- An elastic outer cover for the coupling gaps of a robot's wrist and forearm, where drinks are spilled and cleaning is frequent.
- At three places it lies on a thin, slit plastic ring of 87.2 mm diameter. The seat is 6.2 mm wide between two 90 mm shoulders. It must hold the slit shut.
- At the fourth it lies in a groove of the same diameter, 6.5 mm wide, over a 4.5 mm wide opening in the middle.
- No clamp or adhesive: technicians pull it off to reach the screws beneath, and put it back.
- It must never sit loose, whatever its moulding tolerance of ±0.4 mm on diameter.
- Need: 6,000 a year.

The ring has only its own stretch to hold it, so the bore decides. At 85.5 mm, a seat of 87.2 mm stretches it by 2.0%. With the tolerance of 0.4 mm either way, that varies from 1.5 to 2.5%, so it always grips and still pulls off by hand.

It is 6.2 mm wide, which fills the narrower seat. In the 6.5 mm groove it still laps the 4.5 mm opening on both sides.

A section 2.3 mm thick spans the opening and stands about 0.9 mm above the 90 mm shoulders, so a finger can get hold of it.

The material is NBR, transfer moulded as an endless ring. A strip cut from sheet would need a glued joint, just where the ring is pulled each time it comes off.

CAD program (FreeCAD, mm):

```python
"""Wrist flat ring."""

import FreeCAD as App
import Part
from FreeCAD import Vector

BAND_END_PLAY = 0.3

# the outside
band_w = 6.5
band_bore = 85.5
band_t = 2.3


def ring(outer, inner, height, z=0):
    base = Vector(0, 0, z)
    return Part.makeCylinder(outer / 2, height, base).cut(Part.makeCylinder(inner / 2, height, base))


def flat_ring(width):
    """As moulded, to ISO 3302-1 M1 (0.4 each way): its seat of 87.2 stretches the bore by 1.7, which is 2 %."""
    return ring(band_bore + 2 * band_t, band_bore, width - BAND_END_PLAY)


result = flat_ring(band_w)
Part.show(result)
```
